Under the tail of a small robot, a drive servo lies on its side against a pine board. This part holds the rear end of the left servo and also gives the robot's cover a place to rest.

Measure x backward from the case's rear end, y inward from the plane where the flange bears, and z from the board's underside.

- Flange holes: 4.2 mm, at x = 4.25, z = -5 and -15. One may stay unused.
- The flange is 2.5 mm thick and takes 2.9 x 13 mm self-tapping screws.
- The servo's lead leaves the case between y = 22.2 and 25.2, z = -7 and -13, in a grommet 6 mm long.
- The board's round edge crosses this place aslant, from y = 5 beside the case to y = 25 at x = 11.
- The cover's rim rests outside that edge, at z = +2, with 2 N.
- Motor reaction: 10 N up or down.
- One a year.

Two neighbours fix the main sizes. The lead's grommet begins 22.2 mm in from the flange, so the block stops at 21 mm and clears it by 1.2 mm. The cover's rim lies 2 mm above the board's underside, so the block's top goes there too. Where there is board above it, the block is glued into a 2 mm housing; where it stands out past the edge, the same top face carries the rim.

It is pine, 11 mm thick and 21 mm high at the flange, sawn and drilled. The foot is sawn at 30° and rises inward, which leaves about 9 mm of height at the inner end. A pilot for the lower flange hole would break out through that slope after some 5 mm, so I use only the upper hole. Its pilot is 2.2 mm wide and 12 mm deep, set 0.35 mm outward in the flange's hole to keep it nearer the middle of the wood.

The model, in CadQuery:

```python
"""Rear block left. Its origin is the middle of the upper edge of the face that the flange bears on,
5.75 mm behind the case and 2 mm above the board's underside; X runs forward, Y outward, Z up."""

from math import radians, tan
import cadquery as cq

SERVO_L = 41
SERVO_W = 20
SERVO_BACK = 10.5
SERVO_MID = SERVO_L / 2 - SERVO_BACK
FLANGE_HOLES = (49.5, 10)
REAR_D = 68
REAR_Z = REAR_D / 2
BASE_Z = REAR_Z + SERVO_W / 2
BLOCK_T, BLOCK_R, BLOCK_GAP = 11, 1.5, 0.25
HOUSING = 2
BLOCK_TOP = BASE_Z + HOUSING
REAR_BLOCK_L, REAR_BLOCK_H, REAR_BLOCK_SLOPE = 21, 21, 30
REAR_BLOCK_X = SERVO_MID - (SERVO_L + BLOCK_T) / 2 - BLOCK_GAP
BLOCK_SCREWS, BLOCK_PILOT = FLANGE_HOLES[0] + 0.7, 2.2  # set outward in the flange's holes, in pilots of the screws' core, so that the blocks don't split
REAR_SCREWS = [(SERVO_MID - BLOCK_SCREWS / 2, REAR_Z + FLANGE_HOLES[1] / 2)]
BLOCK_PILOT_DEPTH = 12
length = REAR_BLOCK_L
height = REAR_BLOCK_H
slope = REAR_BLOCK_SLOPE
screws = REAR_SCREWS
middle = REAR_BLOCK_X

wood = (
    cq.Workplane("YZ")
    .polyline([(0, 0), (0, -height), (-length, -height + length * tan(radians(slope))), (-length, 0)])
    .close()
    .extrude(BLOCK_T / 2, both=True)
    .edges("|Z")
    .fillet(BLOCK_R)
    .copyWorkplane(cq.Workplane("XZ"))
    .pushPoints([(x - middle, z - BLOCK_TOP) for x, z in screws])
    .circle(BLOCK_PILOT / 2)
    .cutBlind(BLOCK_PILOT_DEPTH)
)

result = wood
```
